This part joins a driven wheel to its two wishbones on a small outdoor robot. Datum is the gearmotor's front face on the wheel's axis; outward is positive.

- Gearmotor: 42 mm diameter, running inward; 25 mm pilot, 2 mm high; four M4 threads on a 35 mm circle.
- Two bearings, 28 × 8 mm, 4 mm apart, from 13 to 33 mm. A 46 mm cap, 3 mm thick, follows, with a 2 mm spigot in the same seat. M4 × 45 screws run through cap and carrier into the motor.
- An axle set screw at 8 mm needs a key from the side; a rubber plug for a 6.5 mm hole closes the way in afterwards.
- Wishbone pivots: 34 mm inward, 25 mm above and below the axis. The bush flanges face each other 50.2 mm apart; 8 mm shoulder screws have 11 mm of M6 thread.
- The rim's 84 mm cup begins at 17 mm; its web is at 39, with a recess 11 mm deep from 22 to 76 mm diameter, which clears the screw heads.

Loads: 150 N upward at 37 mm, 52 N sideways at the ground 80 mm below, 7 N m of motor torque. Spray and grit. 400 a year.

Bearings, gearbox and pivots must keep their places relative to each other, so I make one piece, milled from 6061-T6 and black anodised. At 400 a year a casting tool has little to repay it, and the seats would need machining anyway.

The outer end is a 46 mm round nose, which enters the 84 mm cup freely. The 28 H7 bearing seat and 25 mm pilot bore are cut in one set-up, so motor and axle line up. The same four screws hold cap, carrier and motor; their holes leave 1.25 mm to the bearing seat.

Inboard, a 43 mm pocket takes the motor. The body is 50 mm wide, which leaves 0.1 mm a side at the bushes and 3.5 mm of wall beside the pocket. The outline spreads to the pivots, where the lower pair takes (150 × 71 + 52 × 105) / 50 = 322 N sideways. M6 threads 12.5 mm deep take the screws fully. A 6.5 mm side hole admits the key; the rubber plug then keeps spray and grit from the bearings.

CAD program (OpenSCAD, mm):

```openscad
// Hub carrier. Gearbox and bearing cap are bedded on it with flange sealant.

$fn = 96;
eps = 0.01;

MOTOR_X = 155;
MOTOR_D = 42;
MOTOR_L = 128;
MOTOR_PILOT = 25;
MOTOR_PCD = 35;
BEARING_D = 28;  // 6001 bearings
BEARING_W = 8;
BEARING_GAP = 4;
SET_SCREW_AT = 8;
BEARING_AT = 13;
SET_SCREW_WAY = 6.5;
BEARINGS_END = BEARING_AT + 2 * BEARING_W + BEARING_GAP;
CAP_SPIGOT = 2;
NOSE_AT = BEARINGS_END + CAP_SPIGOT;
NOSE_D = 46;
NOSE_FROM = 8;
OUTER_X = 121;
PIVOT_DROP = 25;
CARRIER_W = 50;
CARRIER_EYE = 8;
WAIST_D = 56;
WAIST_FROM = -21;
M4_CLEARANCE = 4.5;

pivot = OUTER_X - MOTOR_X;

function arc(centre, r, from, to, steps) =
    [for (i = [0 : steps]) let (a = from + (to - from) * i / steps)
        centre + r * [cos(a), sin(a)]];

// Turns a piece's z axis along x, with its foot at the given x.
module along_x(x) {
    translate([x, 0, 0]) rotate([0, 90, 0]) children();
}

module tube(outside, bore, length) {
    difference() {
        cylinder(d = outside, h = length);
        translate([0, 0, -eps]) cylinder(d = bore, h = length + 2 * eps);
    }
}

// The hub carrier from the front: it spreads from the bearing nose to the two pivots.
module carrier_outline() {
    high = PIVOT_DROP + CARRIER_EYE;
    low = NOSE_D / 2 + 0.3;
    shoulder = pivot + 6;
    shoulder_r = 20;
    slope = atan((high - low) / (NOSE_FROM - shoulder));
    upper = concat(
        [[NOSE_FROM, low]],
        arc([shoulder - shoulder_r * tan(slope / 2), high - shoulder_r],
            shoulder_r, 90 - slope, 90, 8),
        arc([pivot, PIVOT_DROP], CARRIER_EYE, 90, 180, 24)
    );
    lower = [for (i = [len(upper) - 1 : -1 : 0]) [upper[i][0], -upper[i][1]]];
    polygon(concat(upper, lower));
}

module pivot_hole() {
    translate([0, 0, -eps]) {
        cylinder(r = 3, h = 12.5 + eps);
        cylinder(r = 2.5, h = 14.5 + eps);
    }
}

difference() {
    union() {
        difference() {
            rotate([90, 0, 0])
                linear_extrude(CARRIER_W, center = true) carrier_outline();
            // the corners are taken off between pivots and nose
            along_x(WAIST_FROM)
                tube(2 * WAIST_D, WAIST_D, NOSE_FROM - WAIST_FROM + eps);
        }
        along_x(NOSE_FROM - 1)
            cylinder(d = NOSE_D, h = NOSE_AT - NOSE_FROM + 1);
    }

    // the gearbox's pocket
    along_x(-MOTOR_L) cylinder(r = MOTOR_D / 2 + 0.5, h = MOTOR_L);

    along_x(-eps) cylinder(d = MOTOR_PILOT, h = NOSE_AT + 2 * eps);
    along_x(BEARING_AT) cylinder(d = BEARING_D, h = NOSE_AT - BEARING_AT + eps);  // 28 H7
    along_x(NOSE_AT - 0.4)
        cylinder(r1 = BEARING_D / 2, r2 = BEARING_D / 2 + 0.4 + eps, h = 0.4 + eps);
    for (a = [45 : 90 : 315])
        along_x(-eps) rotate([0, 0, a]) translate([MOTOR_PCD / 2, 0, 0])
            cylinder(d = M4_CLEARANCE, h = NOSE_AT + 2 * eps);

    for (side = [-1, 1], z = [-PIVOT_DROP, PIVOT_DROP])
        translate([pivot, side * CARRIER_W / 2, z])
            rotate([side * 90, 0, 0]) pivot_hole();

    // way in for the set screw
    translate([SET_SCREW_AT, 0, 0]) rotate([-90, 0, 0])
        cylinder(d = SET_SCREW_WAY, h = CARRIER_W);
}
```
